Each gripper needs a place on its front for the seller's type and serial marking, which is added later. The front is a flat face of hard-anodised aluminium, 50 mm wide; at its middle it is free from the base up to a filter opening that begins 39.5 mm above it. The marking area should be at least 25 by 12 mm, add no more than 0.5 mm to the gripper's depth, and stand oil, coolant drops and wiping with a cloth. There is no load on it, and 1,000 are needed a year.

Oil and wiping rule out paper, so the label is polyester film with an adhesive back, cut on a steel-rule die.

It measures 31 by 15 mm, which covers the marking area asked for with a margin for the print. Centred across the face, it leaves 9.5 mm at each side, so it can be stuck on by hand without running over an edge. There is also ample height below the filter opening, which must stay uncovered.

The film is 0.1 mm thick and hardly adds to the gripper's depth. Its corners are rounded to 1 mm, because a sharp corner is the first place to lift when a cloth passes over it. The face is left blank for the seller's own print.

CAD program (build123d, mm):

```python
"""Label."""

from build123d import *

LABEL_W = 31
LABEL_H = 15
LABEL_R = 1
LABEL_T = 0.1

with BuildPart() as label:
    with BuildSketch():
        RectangleRounded(LABEL_W, LABEL_H, LABEL_R)
    extrude(amount=LABEL_T)

result = label.part
```
